Two folding blades of a drone's rotor are carried by a hub part on top of the motor, which turns at up to 2,600 rpm, passes 16 N·m and lifts 300 N; each blade then pulls outward with about 3.8 kN. From the motor's axis, the blades' M8 pivot bolts stand 37.5 mm to either side with 32 mm washers round them, the motor offers four M5 threads at (±6.8, ±14.5) mm, and its shaft ends there in a head 22 mm across and 3 mm high. Outdoors in spray; four rotors to an aircraft make 80,000 parts a year.

All its interfaces lie in one plane, so this is a flat blank: 4 mm 6061-T6, pierced and blanked in a die, then drilled, tumbled and anodised. The die pierces the middle and end holes only. Between each screw hole and the middle hole just 16 − 11.1 − 2.65 = 2.25 mm of metal is left, little more than half the thickness, which would bulge or tear under a punch, so the four screw holes are drilled.

The plate is 111 mm long. Its round ends are 36 mm wide, which supports the 32 mm washers fully. In the middle it widens to 44 mm to make up for the holes there. A 22.2 mm hole fits over the shaft's head and centres the plate, and at 4 mm it is thicker than the head is high, so the head stays below the surface.

The weakest section runs through a pair of screw holes, with 15.1 mm of metal left. If this plate took a blade's whole pull, that would be 3,800 / (15.1 × 4) = 63 MPa. The yield is about 275, which leaves room for bending by the lift.

A thread in 4 mm of aluminium would be too short for the M8 pivot bolts, so the end holes are 11 mm, for steel press-in nuts.

CAD program (CadQuery, mm):

```python
"""Hub plate."""

from math import cos, radians, sin
import cadquery as cq

SHAFT_HEAD = (22, 3)
HUB_BOLT_R = 16
HUB_BOLT_ANGLE = 65                   # from the line of the blades' pivots, so that the blades swing far
BLADE_PIVOT = 37.5
PLATE_T = 4
PLATE_R = 18
PRESS_NUT_D = 11
HUB_WAIST = 22


def plate_outline(waist):
    end = BLADE_PIVOT + PLATE_R
    top = [(end, PLATE_R), (BLADE_PIVOT - 12, PLATE_R), (10, waist),
           (-10, waist), (12 - BLADE_PIVOT, PLATE_R), (-end, PLATE_R)]
    return [*top, *((x, -y) for x, y in reversed(top))]


bolt_x = HUB_BOLT_R * cos(radians(HUB_BOLT_ANGLE))
bolt_y = HUB_BOLT_R * sin(radians(HUB_BOLT_ANGLE))

plate = (
    cq.Workplane("XY")
    .polyline(plate_outline(HUB_WAIST)).close()
    .extrude(PLATE_T)
    .edges("|Z exc (>X or <X)").fillet(20)
    .edges("|Z and (>X or <X)").fillet(PLATE_R - 0.5)
)

plate = (
    plate
    .faces(">Z").workplane(origin=(0, 0, 0))
    .pushPoints([(BLADE_PIVOT, 0), (-BLADE_PIVOT, 0)]).hole(PRESS_NUT_D)
    .faces(">Z").workplane(origin=(0, 0, 0))
    .rarray(2 * bolt_x, 2 * bolt_y, 2, 2).hole(5.3)
    .faces(">Z").workplane(origin=(0, 0, 0))
    .hole(SHAFT_HEAD[0] + 0.2)
)

result = plate
```
